This is the core of a keyed drill chuck for shanks up to 12.7 mm; 8,000 are needed a year. Heights run forward from the spindle's shoulder. It screws onto a 5/8-16 spindle, 17.5 mm long with up to 4 mm of plain neck, and passes an M6 or 1/4 inch left-hand screw from the front. Three 9.85 mm jaw rods slide in it, 120 degrees apart and slanted 15 degrees, their axes 0.25 mm from the chuck's at height 75.7. A split nut, 37.07 mm outside and 25.6 at its smallest bore, turns round it from 25.6 to 33.4 and pushes back with 7 kN. A ring of 33 mm bore turns on its nose up to height 42, and a sleeve of 41 mm bore round its tail from 2.2. Between the jaws, a key with a 6.35 mm pilot enters radially at 47.4. It works among chips and oil, within 70 mm of length.

The nut has to turn freely yet stay put, so it gets a groove 8 mm wide with a 24 mm floor. The flange behind takes the 7 kN. It is 40.85 mm across so that it still encloses the jaw bores, with 0.9 mm outside them at the thinnest place.

C45 suits this: nose and thrust face are induction hardened and ground, while the threaded mount stays soft. I turn it from bar, but drill the 9.9 mm jaw bores right after cutting the mount, in the solid blank, since they later break out through groove and barrel. The cone on the back is square to them. Where each bore breaks out at the rear of the nose, an 8 mm pocket takes off the thin lip and holds grease.

The thread runs to 20 mm, behind a 16.1 mm counterbore for the neck. A 6.8 mm hole passes the screw, and a 13.5 mm bore takes the shank. Three blind holes of 6.45 mm give the pilot 0.1 mm of play.

The model, in OpenSCAD:

```openscad
// Body.

$fn = 96;

NOSE_PLAY = 0.1;
TAIL_PLAY = 0.15;
EDGE = 0.3;
CORNER = 0.5;  // radius of the inside corners at groove and barrel
BODY_L = 61.6;
GEAR_BORE = 33;
NOSE_D = GEAR_BORE - NOSE_PLAY;
NOSE_CHAMFER = 4.6;
GROOVE_Z = 25.5;
GROOVE_W = 8;
GROOVE_D = 24;
BARREL_D = 36.5;
BARREL_Z = 11.5;
SLEEVE_BORE = 41;
FLANGE_D = SLEEVE_BORE - TAIL_PLAY;
FLANGE_Z = 6.5;
THRUST_Z = GROOVE_Z - 2.5;  // back of the hardened middle flange, which takes the nut's thrust and encloses the jaw bores
SEAT_D = 25;
MOUNT_D = 15.875;
REGISTER_D = 16.1;  // counterbore for the plain neck of a 5/8-16 spindle
REGISTER_L = 4;
MOUNT_L = 20;  // full thread for a spindle 11/16 inch long
MOUNT_DRILL = 14.3;
MOUNT_DRILL_L = 23;
SCREW_HOLE = 6.8;  // for the drill's M6 or 1/4 inch left-hand retaining screw
BIT_BORE = 13.5;
BIT_FLOOR = 28;
DRILL_POINT = 118;
KEY_HOLE = 6.45;  // reamed 0.254 inch for the 1/4 inch pilot of a K32 chuck key
KEY_MOUTH = 7.3;
KEY_Z = BODY_L - 14.2;
KEY_DEPTH = 6.5;
POCKET_D = 8;  // grease pockets, which take off the thin lip over each jaw bore
POCKET_Z = 34;
POCKET_DEPTH = 2.5;
JAWS = 3;
JAW_BORE = 9.9;  // for jaws that are finished from ground 10 mm rod
SLANT = 15;
TAPER = tan(SLANT);
TIP_Z = BODY_L + 14.1;
TIP_OFFSET = 0.25;  // from the chuck's axis to the rod's, at the tips
FACETS = 360 / JAWS;
eps = 0.01;

// How far a jaw's axis lies from the chuck's at z.
function rod_r(z) = TIP_OFFSET + (TIP_Z - z) * TAPER;

// The place at z on the first jaw's axis, looking along it to the tip.
module on_rod(z) {
    translate([rod_r(z), 0, z]) rotate([0, -SLANT, 0]) children();
}

// Rounded inside corner, open outwards and to the side above (1) or below (-1).
function inside_corner(at, side) = [
    for (i = [0:12])
        let (a = (side > 0 ? 270 : 180) - 90 * i / 12)
        at + CORNER * [1 + cos(a), side + sin(a)]
];

flange = FLANGE_D / 2;
mount = MOUNT_D / 2;
register = REGISTER_D / 2;
back_cone = (flange - SEAT_D / 2) * TAPER;  // square to the jaw bores
point = 1 / tan(DRILL_POINT / 2);

module section() {
    polygon(concat(
        [[register + EDGE, 0], [SEAT_D / 2, 0], [flange, back_cone], [flange, FLANGE_Z],
         [BARREL_D / 2, BARREL_Z]],
        inside_corner([BARREL_D / 2, THRUST_Z], -1),
        [[flange, THRUST_Z], [flange, GROOVE_Z - EDGE], [flange - EDGE, GROOVE_Z]],
        inside_corner([GROOVE_D / 2, GROOVE_Z], 1),
        inside_corner([GROOVE_D / 2, GROOVE_Z + GROOVE_W], -1),
        [[NOSE_D / 2, GROOVE_Z + GROOVE_W],
         [NOSE_D / 2, BODY_L - NOSE_CHAMFER], [NOSE_D / 2 - NOSE_CHAMFER, BODY_L],
         [BIT_BORE / 2, BODY_L], [BIT_BORE / 2, BIT_FLOOR], [SCREW_HOLE / 2, BIT_FLOOR],
         [SCREW_HOLE / 2, MOUNT_DRILL_L + (MOUNT_DRILL - SCREW_HOLE) / 2 * point],
         [MOUNT_DRILL / 2, MOUNT_DRILL_L], [MOUNT_DRILL / 2, MOUNT_L],
         [mount, MOUNT_L], [mount, REGISTER_L], [register, REGISTER_L], [register, EDGE]]
    ));
}

module key_hole() {
    sink = (KEY_MOUTH - KEY_HOLE) / 2;
    translate([NOSE_D / 2, 0, KEY_Z]) rotate([0, 90, 0]) {
        translate([0, 0, -KEY_DEPTH]) cylinder(d = KEY_HOLE, h = KEY_DEPTH + eps);
        translate([0, 0, -sink])
            cylinder(r1 = KEY_HOLE / 2, r2 = KEY_MOUTH / 2 + eps, h = sink + eps);
    }
}

difference() {
    rotate_extrude() section();
    for (i = [0:JAWS - 1]) {
        // Jaw bores, right through, and a pocket over each
        rotate(i * FACETS) {
            on_rod(BODY_L / 2) cylinder(d = JAW_BORE, h = BODY_L + JAW_BORE, center = true);
            translate([NOSE_D / 2 - POCKET_DEPTH, 0, POCKET_Z]) rotate([0, 90, 0])
                cylinder(d = POCKET_D, h = POCKET_DEPTH + eps);
        }
        // Blind key holes between them
        rotate((i + 0.5) * FACETS) key_hole();
    }
}
```
